Both ends of an upright post on a drone's arm, 56 mm outside and 51 mm inside, need a carrier for a motor and its speed controller, 1,600 a year. Measured from the post's end face, the motor's 47.92 mm pilot ends 1 mm above it with four M4 threads on a 38 mm circle from 45°, its turning 12 mm shaft ends 0.6 mm above, its flange lies 4 mm above over a 48 × 1 mm O-ring, its vents begin 28.5 mm from the axis, three 3.2 mm leads pass in 4.1 mm sleeves at radius 20.3 mm at 72, 90 and 108°, and three flush M3 screws enter through the post 5.5 mm below at 0, 180 and 270°. The controller, 30 × 14 × 56 mm with M3 threads 22 and 58 mm below the face, must shed its heat into the post on the 270° side, while the mounting must hold 230 N, the whole arm's thrust, and 5 N m, in rain, at -20 to +40 °C.

I make carrier and heat path one piece of 6061-T6, which conducts well. A plug of 50.9 mm fills the post's bore, and from it a tongue runs down to 68 mm below the face. Its round back lies on the post's wall, and its flat front, about 31 mm wide, takes the controller on two screws.

The rim is 56 mm across, flush with the post, so it leaves the motor's vents open. A 48 mm bore centres the pilot. The rim stops 0.1 mm short of the flange, so the screws clamp the pilot on its floor and the rim only holds the O-ring, squeezed from 1 to 0.8 mm.

Three M3 screws hold the plug. The thrust acts on the axis, in line with the two side screws, so these carry it without the third: 115 N each in shear. If they alone take the 5 N m too, 50.9 mm apart, it adds 98 N crosswise, 151 N together, and a stainless M3 bears over 1,000 N. The plug is pocketed from below to save weight, but keeps bosses at the side screws, metal at the tongue's root, and 2.8 mm under the motor screws' heads.

It is turned from thick tube, then milled for tongue and pocket.

The part in CadQuery (millimetres):

```python
"""Motor seat."""

import math
import cadquery as cq

M3_CLEAR = 3.4
M4_CLEAR = 4.5
M3_SINK_D = 6.72
POST_D = 56
ORING_STEP_D = 50.6
ORING_STEP_H = 0.8
SEAT_D, SEAT_T, SEAT_PLUG_D, SEAT_PLUG_L, SEAT_BORE, SEAT_FLOOR_Z, SEAT_HOLE = POST_D, 4, 50.9, 10, 48, 1, 28
SEAT_RIM_Z = SEAT_T - 0.1  # the motor's screws clamp its pilot to the seat's floor; the rim stands clear and only holds the O-ring
SEAT_PCD = 38
SEAT_HEAD_Z = -1.8
SEAT_LEAD_HOLE = 4.5
SEAT_POCKET_D, SEAT_POCKET_R, SEAT_BOSS_W, SEAT_BOSS_AT = 48, 5.8, 7, 16.5  # the plug is hollow from below, but for the tongue's root and a boss at each flush screw
POST_SCREW_Z, POST_SCREW_ANGLES, POST_TAP_DEPTH, POST_DRILL_DEPTH = -5.5, (0, 180, 270), 8.3, 9.1  # three flush screws hold and clock each seat
TONGUE_FACE, TONGUE_END = -20, -68  # the seat's tongue leads the controller's heat through a film of paste into the post, which stands in the rotor wash
LEAD_R = 20.3
LEAD_ANGLES = (72, 90, 108)
ESC_SCREW_ZS = (-22, -58)
ESC_SCREW_SUNK = 0.3


def half_section(points):
    """The profile that a round piece is revolved from: points are (diameter, z)."""
    return cq.Workplane("XZ").polyline([(d / 2, z) for d, z in points]).close()


SEAT_OUTSIDE = [(SEAT_PLUG_D - 2, TONGUE_END), (SEAT_PLUG_D, TONGUE_END + 1), (SEAT_PLUG_D, 0), (SEAT_D, 0), (SEAT_D, SEAT_RIM_Z)]
SEAT_INSIDE = [(SEAT_HOLE, SEAT_FLOOR_Z), (SEAT_BORE, SEAT_FLOOR_Z), (SEAT_BORE, SEAT_T - ORING_STEP_H), (ORING_STEP_D, SEAT_T - ORING_STEP_H), (ORING_STEP_D, SEAT_RIM_Z)]


def circle_of(d, count=4, start=45):
    return [(d / 2 * math.cos(a), d / 2 * math.sin(a)) for k in range(count) for a in [math.radians(start + 360 * k / count)]]


SEAT_SCREWS = circle_of(SEAT_PCD)
LEAD_HOLES = [circle_of(2 * LEAD_R, 1, a)[0] for a in LEAD_ANGLES]


def seat_pocket():
    bosses = [
        cq.Location((0, 0, 0), (0, 0, 1), angle) * cq.Location((SEAT_BOSS_AT + SEAT_D / 2, 0, 0))
        for angle in POST_SCREW_ANGLES
    ]
    outline = (
        cq.Sketch()
        .circle(SEAT_POCKET_D / 2)
        .push([(0, TONGUE_FACE - SEAT_D / 2)])
        .rect(SEAT_D, SEAT_D, mode="s")
        .push(bosses)
        .rect(SEAT_D, SEAT_BOSS_W, mode="s")
        .reset()
    )
    return (
        cq.Workplane("XY")
        .newObject(outline.wires().vals())
        .toPending()
        .offset2D(-SEAT_POCKET_R)
        .offset2D(SEAT_POCKET_R)  # rounds every inside corner
        .extrude(-(SEAT_PLUG_L + SEAT_HEAD_Z))
        .translate((0, 0, SEAT_HEAD_Z))
    )


seat_top = cq.Workplane("XY", origin=(0, 0, SEAT_T))
seat = (
    half_section([(SEAT_HOLE, TONGUE_END), *SEAT_OUTSIDE, *SEAT_INSIDE[::-1]])
    .revolve(360, (0, 0), (0, 1))
    .cut(  # leaves the tongue
        cq.Workplane("XY", origin=(0, TONGUE_FACE, TONGUE_END - SEAT_PLUG_L))
        .box(SEAT_D, SEAT_D, -TONGUE_END, centered=(True, False, False))
    )
    .cut(seat_pocket())
    .cut(seat_top.pushPoints(SEAT_SCREWS).circle(M4_CLEAR / 2).extrude(-(SEAT_PLUG_L + SEAT_T)))
    .cut(seat_top.pushPoints(LEAD_HOLES).circle(SEAT_LEAD_HOLE / 2).extrude(-(SEAT_PLUG_L + SEAT_T)))
)

for angle in POST_SCREW_ANGLES:
    x, y = circle_of(SEAT_PLUG_D, 1, angle)[0]
    place = cq.Plane(origin=(x, y, POST_SCREW_Z), xDir=(0, 0, 1), normal=(x, y, 0))
    seat = (
        seat.copyWorkplane(cq.Workplane(place))
        .pushPoints([(0, 0)])
        .cboreHole(2.5, 3, POST_TAP_DEPTH, POST_DRILL_DEPTH)  # M3
    )

seat = (
    seat.copyWorkplane(cq.Workplane("XZ", origin=(0, -SEAT_PLUG_D / 2, 0)))
    .pushPoints([(0, z) for z in ESC_SCREW_ZS])
    .cskHole(M3_CLEAR, M3_SINK_D + 2 * ESC_SCREW_SUNK, 90, SEAT_PLUG_L)
)

result = seat
```
